Four microphones on a thin circuit board listen through a silicone gasket, and all four must stay sealed. The part to design backs the board and spreads its screws' force.

From the board's centre, in mm:
- Board: 41 × 24 × 1. The gasket lies on its other side and is squeezed from 2 to 1.55.
- Microphones: x ±15, y ±7, on the side that this part touches; keep outside y ±5 free for them.
- A cable socket on the same side starts at y −5.5 and is 12 long.
- Two ST2.2 × 6.5 screws at x ±8, y 0, heads 4.2 across, pass through part and board into bosses and need 4 mm of thread.

Indoor use, no other load. 20,000 a year.

The screws are at x ±8 but the microphones at ±15, so a 1 mm board alone would bow away from the gasket at its ends. A bar along the middle lessens that but does not prevent it: in bending, its 20 000 N mm² joins the 40 000 N mm² of the glass-epoxy board itself, which takes a third off the bow. If the gasket pushes with 10 N at each microphone, the ends still lift by about 20 × 7² × (3 × 16 + 2 × 7) / (6 × 60 000) = 0.17 mm. That leaves 0.28 mm of the 0.45 mm squeeze, so all four stay sealed.

It is an ABS moulding, 38 mm long and 7 mm wide, which keeps it 2 mm from the socket and clear of the microphones. The plate is only 1.1 mm thick: with the board that leaves 6.5 − 2.1 = 4.4 mm of screw for the boss.

The stiffness comes from two ribs along the edges, 1.1 mm thick and 2 mm high. They make the bar about ten times as stiff as the plate alone. Between them is a channel 4.6 mm wide, just enough for the 4.2 mm screw heads. The side against the board is flat, so the mould parts there.

The part in CadQuery (millimetres):

```python
"""Microphone bracket."""

import cadquery as cq


def pair(x, *ys):
    return [(side * x, y) for y in ys for side in (-1, 1)]


DRAFT = 1
SMALL_CLEAR = 2.6
MIC_BOARD_W = 41
MIC_SCREWS = pair(8, 0)
BRACKET_T = 1.1

top = cq.Workplane("XY", origin=(0, 0, BRACKET_T))

bracket = (
    cq.Workplane("XY")
    .box(MIC_BOARD_W - 3, 7, BRACKET_T, centered=(True, True, False))
    .edges("|Z")
    .fillet(1)
    .copyWorkplane(top)
    .pushPoints(MIC_SCREWS)
    .hole(SMALL_CLEAR)
)
for side in (-1, 1):
    rib = top.center(0, side * 2.85).rect(MIC_BOARD_W - 6, 1.1).extrude(2, taper=DRAFT)
    bracket = bracket.union(rib)

result = bracket
```
